A flat linear motor has its coils in shallow windows with a bare steel floor. Something must keep the enamelled wire off that floor.

Measured from the window's middle:
- The window is 69.5 × 35 mm with 3 mm corner radii.
- Three sharp-edged steel teeth, 8 × 20 mm, stand on the floor at -24, 0 and +24 mm along its length.
- A coil of 20 × 32 mm sits round each tooth and rests on this part.
- Height is scarce: at most 0.4 mm may be lost under the coils.
- The motor runs on 48 V, and the coils reach 70 °C.
- The walls of the window belong to a frame, which is set down over the coils once they are in place.
- Epoxy is poured over everything afterwards.
- 480 are needed a year.

The part only has to insulate, lie flat and take little height. Aramid paper 0.25 mm thick does that at 70 °C and stays within the 0.4 mm allowed.

One sheet covers the whole window, so three coils need one piece and there is no joint between them. It measures 69.3 × 34.8 mm, which leaves 0.1 mm all round for the frame to come down past it. The outer coils end 34 mm from the middle and the paper 34.65 mm, so paper still shows beyond every winding.

The three openings are 8.2 × 20.2 mm. Their 0.3 mm corner radius just clears the sharp corners of the teeth with that play. The teeth therefore locate the sheet while it is bonded.

The outline is laser-cut, which needs no die for 480 pieces a year.

CAD program (FreeCAD, mm):

```python
"""Coil liner. Covers the floor of one window"""

import FreeCAD as App
import Part
from FreeCAD import Vector


def row(count, pitch):
    """Evenly spaced places about zero."""
    return [(i - (count - 1) / 2) * pitch for i in range(count)]


WINDOW_PITCH, WINDOW_L, WINDOW_W, WINDOW_R = 72, 69.5, 35, 3
WINDOW_COILS = row(3, WINDOW_PITCH / 3)
CORE_L = 8
CORE_W = 20
PAPER_T, PAPER_PLAY, FORMER_R = 0.25, 0.1, 0.3  # thickness, play at the walls and teeth, corner radius of the openings


def rounded_rectangle(length, width, radius):
    """A face on XY, centred on the origin."""
    x, y = length / 2, width / 2
    cx, cy = x - radius, y - radius
    up = Vector(0, 0, 1)
    return Part.Face(Part.Wire([
        Part.makeCircle(radius, Vector(cx, cy, 0), up, 0, 90),
        Part.makeLine(Vector(cx, y, 0), Vector(-cx, y, 0)),
        Part.makeCircle(radius, Vector(-cx, cy, 0), up, 90, 180),
        Part.makeLine(Vector(-x, cy, 0), Vector(-x, -cy, 0)),
        Part.makeCircle(radius, Vector(-cx, -cy, 0), up, 180, 270),
        Part.makeLine(Vector(-cx, -y, 0), Vector(cx, -y, 0)),
        Part.makeCircle(radius, Vector(cx, -cy, 0), up, 270, 360),
        Part.makeLine(Vector(x, -cy, 0), Vector(x, cy, 0)),
    ]))


thickness = Vector(0, 0, PAPER_T)
sheet = rounded_rectangle(WINDOW_L - 2 * PAPER_PLAY, WINDOW_W - 2 * PAPER_PLAY, WINDOW_R).extrude(thickness)
core = rounded_rectangle(CORE_L + 2 * PAPER_PLAY, CORE_W + 2 * PAPER_PLAY, FORMER_R).extrude(thickness)

result = sheet.cut([core.translated(Vector(x, 0, 0)) for x in WINDOW_COILS])
Part.show(result)
```
